The encoder lead of a servo motor ends in a 12-way crimp plug, which needs a shell to close its back, hold the cable and give the fingers a grip. Put the origin on the cable's axis, with x toward the plug's mouth. The plug is 26.4 × 9.6 mm in section and 25 long, and its rear 8 mm may be covered, starting at x = 22. The cable is 6 mm thick and arrives from −x; a crimped ferrule on its shield, 7.6 mm across and 3 long, sits from x = 2 to 5. Between ferrule and plug, nine cores fan out. Someone will tug the cable with 50 N. The plug is used in dry places, and 20,000 shells are wanted a year.

One piece is enough: the cable is threaded through, the ferrule and plug are fitted, and the plug is bonded in. So I mould the shell in flame-retardant ABS, which bonds well, with one slide that forms the whole inside from the mouth.

The plug's seat is 26.5 × 9.7 mm and 8 mm deep. Behind it the room narrows to 25.4 × 9 mm, and that step stops the plug. At the back a 2 mm wall has a hole of about 6.5 mm. The 7.6 mm ferrule can't pass it, so a tug on the cable ends there and not in the crimps: 50 N on some 12 mm² is about 4 MPa, which the wall carries easily.

Outside it is 30 × 30.4 × 14 mm, with walls of 1.5 to 2.8 mm. Four grooves on each face, 0.6 mm deep, give the grip. A boot 9 mm long guides the cable out, and three grooves thin it to about 1.1 mm. They don't make it flexible: in ABS, 50 N sideways at its end bends it by less than 0.1 mm, so the cable bends at the boot's mouth.

The bore tapers from 6.5 mm at the wall to 6.3 mm at the boot's end. With 6.0 mm there, a 6 mm cable would have no play, and one that is 0.2 mm over size would jam; at 6.3 mm even that one keeps 0.1 mm.

CAD program (CadQuery, mm):

```python
"""Backshell. Along x, from the cable's boot at x < 0 to the plug's mouth."""

from math import radians, tan
import cadquery as cq

ENCODER_CABLE = 6
CABLE_PLAY = 0.3  # at the boot's end, where the bore is narrowest; a cable 0.2 over size still passes
PLUG_PITCH = 4.2
PLUG_RIM = 0.6
SHELL_W, SHELL_H, SHELL_L, SHELL_WALL, SHELL_GRIP = 30.4, 14, 30, 2, 8
BOOT_D, BOOT_L, GRIP_GROOVES, GRIP_PITCH = 11, 9, 4, 3.8


def lean(height, draft):
    return height * tan(radians(draft))


def rounded_rect(width, height, radius):
    return cq.Sketch().rect(width, height).vertices().fillet(radius)


def turned(points):
    """A closed outline of (radius, z), revolved about the x axis with z towards the cable."""
    return (
        cq.Workplane("XZ")
        .polyline([(-z, r) for r, z in points])
        .close()
        .revolve(360, (0, 0, 0), (1, 0, 0))
    )


def plug_size(columns, rows):
    return columns * PLUG_PITCH + 2 * PLUG_RIM, rows * PLUG_PITCH + 2 * PLUG_RIM


wide, high = plug_size(6, 2)
shell = (
    cq.Workplane("XY", origin=(SHELL_L / 2, 0, 0))
    .placeSketch(rounded_rect(SHELL_L, SHELL_W, 1.5))
    .extrude(SHELL_H / 2, both=True, taper=1)
    .faces("|Z")
    .edges()
    .fillet(0.8)
)

# Grip grooves and a sunk field on both faces
for side in (1, -1):
    grooves = (
        cq.Workplane("XY", origin=(0, 0, side * SHELL_H / 2))
        .pushPoints([(3.4 + k * GRIP_PITCH, 0) for k in range(GRIP_GROOVES)])
        .slot2D(SHELL_W - 5, 1.8, 90)
        .extrude(-side * 0.6)
    )
    field = (
        cq.Workplane("XY", origin=(SHELL_L - 7.5, 0, side * SHELL_H / 2))
        .placeSketch(rounded_rect(9, SHELL_W - 6, 1))
        .extrude(-side * 0.6)
    )
    shell = shell.cut(grooves).cut(field)

# The boot, with three grooves round it
root = BOOT_D / 2 - 1.2
shell = shell.union(
    turned([(0, -1), (BOOT_D / 2, -1), (BOOT_D / 2 - 0.7, BOOT_L - 0.3), (ENCODER_CABLE / 2 + 0.6, BOOT_L), (0, BOOT_L)])
)
for z in (2, 4.5, 7):
    shell = shell.cut(turned([(root, z - 0.4), (root + 2, z - 0.8), (root + 2, z + 0.8), (root, z + 0.4)]))

# The plug's seat, the room for the cores and the cable's bore
draft = 2 * lean(SHELL_GRIP, 0.5)
seat = (
    cq.Workplane("YZ", origin=(SHELL_L - SHELL_GRIP, 0, 0))
    .rect(wide + 0.1, high + 0.1)
    .workplane(offset=SHELL_GRIP)
    .rect(wide + 0.1 + draft, high + 0.1 + draft)
    .loft()
)
room = (
    cq.Workplane("YZ", origin=(SHELL_L - SHELL_GRIP, 0, 0))
    .placeSketch(rounded_rect(wide - 1, high - 0.6, 1))
    .extrude(SHELL_GRIP + SHELL_WALL - SHELL_L, taper=0.75)
)
bore_r = (ENCODER_CABLE + CABLE_PLAY) / 2
bore = turned([
    (0, -SHELL_WALL),
    (bore_r + lean(BOOT_L + SHELL_WALL, 0.6), -SHELL_WALL),
    (bore_r, BOOT_L),
    (0, BOOT_L),
])

result = shell.cut(seat).cut(room).cut(bore)
```
